A handwheel in the lid of a tube heater turns this nut; the nut moves a spindle that cannot turn, and so presses a pad on the tube caps with up to 190 N. Clockwise must clamp, and the pad must stay where it is left.

The nut turns in a plastic hub of the lid with a 16.2 mm bore. From the hub's lower face, upward: the hub ends at 5.85 mm, the wheel's boss begins at 6.0, and a step in its 16 mm bore sits at 12.0. The nut may not move along its axis by more than about 0.2 mm.

The spindle is stainless, 10 mm in diameter. It has a 20 mm collar below and a 12 mm washer at its tip, with 13.3 mm between their facing sides. With the pad fully up, the collar's face is 2.0 mm below the hub. The stroke is 6 mm, and both ends must stop on the nut, not on the lid. 1,500 pieces a year.

A stainless nut would tend to seize on a stainless spindle. Brass C360 runs well on it and cuts freely, so the nut is turned from bar.

The thread is M10 x 1.5, left-handed because the nut turns and the spindle does not. Its lead angle of 3° is below the friction angle, so the pad cannot unwind itself.

The stops set the length of thread: 13.3 mm between collar and washer, less 6 mm of stroke, leaves 7.3 mm. Above it a 13 mm counterbore takes the washer, which lands on its floor when the pad is fully down. At the top the collar meets the nut's lower face. Either way the extra axial force stays between spindle and nut.

A flange, 22 mm across and 2 mm thick, passes the 190 N to the hub at about 1.1 MPa (190 / 171 mm²). The body is 16 mm, and its top 6 mm is knurled for the wheel. At the body's 16.0 mm the knurl would not grip the wheel's 16 mm bore, so it is 16.10 to 16.15 mm over its crests, which is 0.10 to 0.15 mm more than that bore. It may be no more, because the nut enters from below and the knurl has to pass the hub's 16.2 mm bore, with at least 0.05 mm to spare. It is drawn plain, at 16.12 mm. Rolling raises the metal and on a 16 mm body could take the knurl past the hub's bore, so this length is first turned to less than 16 mm. Flange and wheel hold the hub between them with 0.15 mm of play.

The part in CadQuery (millimetres):

```python
"""Spindle nut. z = 0 is the flange's lower face, 2 mm below the hub's lower face, and z points up; PAD_Z, PLATE_Z and NUT_Z count from the lid's rim."""

import cadquery as cq

PAD = (80, 135, 6)
PAD_Z = 9
PLATE_T = 3
STROKE = 6
PLATE_Z = PAD_Z + PAD[2]
SPINDLE_D = 10
SPINDLE_L = 17.8
NUT_Z = PLATE_Z + PLATE_T + 1.5
NUT_D = 16
NUT_L = 14
FLANGE = (22, 2)
KNURL = 6
KNURL_D = 16.12  # over the crests, 16.10 to 16.15: grips the wheel's 16 mm bore and passes the hub's 16.2 mm bore
STOP_BORE = 13
NUT_THREAD = PLATE_Z + SPINDLE_L - STROKE - NUT_Z  # the washer lands on the counterbore's floor, so the end stop does not load the lid

r, knurl, bore, (d, t) = NUT_D / 2, KNURL_D / 2, SPINDLE_D / 2, FLANGE

result = (
    cq.Workplane("XZ")
    .polyline([
        (bore, 0), (d / 2, 0), (d / 2, t), (r, t), (r, NUT_L - KNURL),
        (knurl, NUT_L - KNURL), (knurl, NUT_L - 0.5), (knurl - 0.5, NUT_L),
        (STOP_BORE / 2, NUT_L), (STOP_BORE / 2, NUT_THREAD), (bore, NUT_THREAD),
    ])
    .close()
    .revolve(360, (0, 0, 0), (0, 1, 0))
)  # the top 6 mm is knurled for the wheel, but drawn plain at the size over its crests
```
